Three Hall latches tell a motor's drive when to switch phases, and their angle has to be right without any setting. This part holds them. One electrical degree is a quarter of a degree on the shaft, and the holder may use up about one and a half electrical degrees.

Heights are from the top of the sensor board, radii from the shaft axis, angles from the middle latch. A ring magnet 50 across turns between heights 3.9 and 8.9. The latches are 4.1 wide, 1.6 thick and 3 high, with three legs at 1.27 pitch soldered into the board, and stand at −30°, 0° and 30° with their middles at radius 27.5. The board is 1.6 thick and covers radius 25.3 to 42.5. At radius 37 it has M3 holes at ±42° and 2.5 mm holes at ±14°; the cover below repeats the latter, 3.5 deep. Another part begins at height 8.4. 10,000 a year.

Legs bend, so the latches cannot locate themselves. A moulding in PA6-GF30 V0 gives each one a fixed seat.

Three towers rise from a 2 mm arc-shaped plate. Each is a channel 4.3 wide, open toward the magnet, with a ledge at 3.9 that sets the latch level with the ring. Its face then stands 1.7 mm from the magnet, and glue holds it against the channel's back. The legs run down through a slot under the ledge. The towers end at 6.9, below the part above.

Two pegs, 2.4 across, pass through the board and 2.5 mm into the cover, so the latches take their angle from the cover and not from the board's screws. Their play of 0.05 either way lets the holder shift and skew, which moves the middle latch by up to 0.07 at radius 27.5. That is 0.14° on the shaft, about 0.6 electrical degrees. The latch's own 0.1 either way in its channel adds about 0.8, which makes 1.4 in all, just inside what the holder may use up. The two M3 holes only clamp.

The mould parts at the face on the board, and only the pegs lie on its other side.

The part in CadQuery (millimetres):

```python
"""Sensor holder."""

import math
import cadquery as cq

SIDE_DRAFT = 1
LEAD_IN = 0.5
M3_CLEARANCE = 3.4              # ISO 273 medium
SLOTS = 12
Z_RING = 19.5
SENSOR_STEP, SENSOR_R = 360 / SLOTS, 27.5           # 120 electrical degrees apart
Z_BOARD, BOARD_T = 14, 1.6
FIX_R = 37
FIX_ANGLE = 42
PEG_D, PEG_ANGLE, PEG_IN = 2.5, 14, 2.5             # two pegs run through the board into the cover, and fix the timing
BOARD_CORNER = 1.5
LATCH_W, LATCH_T, LATCH_H = 4.1, 1.6, 3             # TO-92S
LATCH_PITCH = 1.27
LEG_W = 0.4
LATCH_Z = Z_RING - Z_BOARD - BOARD_T
HOLDER_T, HOLDER_INNER_R, HOLDER_OUTER_R, HOLDER_SPAN = 2, 29.7, 41, 49
TOWER_W, TOWER_FRONT, TOWER_BACK = 7.2, 26.4, 30.1


def polar(radius, angle):
    return radius * math.cos(math.radians(angle)), radius * math.sin(math.radians(angle))


def sector(inner, outer, start, end, corner, thickness):
    middle = (start + end) / 2
    return (
        cq.Workplane("XY")
        .moveTo(*polar(inner, start))
        .lineTo(*polar(outer, start))
        .threePointArc(polar(outer, middle), polar(outer, end))
        .lineTo(*polar(inner, end))
        .threePointArc(polar(inner, middle), polar(inner, start))
        .close()
        .extrude(thickness)
        .edges("|Z")
        .fillet(corner)
    )


def fix_places():
    return [polar(FIX_R, k * FIX_ANGLE) for k in (-1, 1)]


def peg_places():
    return [polar(FIX_R, k * PEG_ANGLE) for k in (-1, 1)]


def make_tower():
    tower = (
        cq.Workplane("XY")
        .center((TOWER_FRONT + TOWER_BACK) / 2, 0)
        .rect(TOWER_BACK - TOWER_FRONT, TOWER_W)
        .extrude(LATCH_Z + LATCH_H, taper=SIDE_DRAFT)
    )
    channel_w = 2 * (LATCH_PITCH + LEG_W)
    widening = 2 * LATCH_Z * math.tan(math.radians(SIDE_DRAFT))
    channel = (
        cq.Workplane("XY")
        .center(SENSOR_R + LEG_W - LATCH_H / 2, 0)
        .rect(LATCH_H, channel_w)
        .workplane(offset=LATCH_Z)
        .rect(LATCH_H + widening, channel_w + widening)
        .loft()
    )
    latch = (
        cq.Workplane("XY")
        .box(2 * LATCH_T, LATCH_W + 0.2, LATCH_H, centered=(True, True, False))
        .translate((SENSOR_R - LATCH_T / 2, 0, LATCH_Z))
    )
    return tower.cut(channel).cut(latch)


def make_sensor_holder():
    """Stands on the board at z = 0. Each tower is a channel, open toward the magnet, with a ledge for the latch."""
    holder = sector(HOLDER_INNER_R, HOLDER_OUTER_R, -HOLDER_SPAN, HOLDER_SPAN, BOARD_CORNER, HOLDER_T)
    tower = make_tower()
    for k in (-1, 0, 1):
        holder = holder.union(tower.rotate((0, 0, 0), (0, 0, 1), k * SENSOR_STEP))
    holder = holder.cut(
        cq.Workplane("XY").pushPoints(fix_places()).circle(M3_CLEARANCE / 2).extrude(HOLDER_T)
    )
    pegs = (
        cq.Workplane("XY")
        .pushPoints(peg_places())
        .circle(PEG_D / 2 - 0.05)
        .extrude(-(BOARD_T + PEG_IN))
    )
    return holder.union(pegs).faces("<Z").edges().chamfer(LEAD_IN)


result = make_sensor_holder()
```
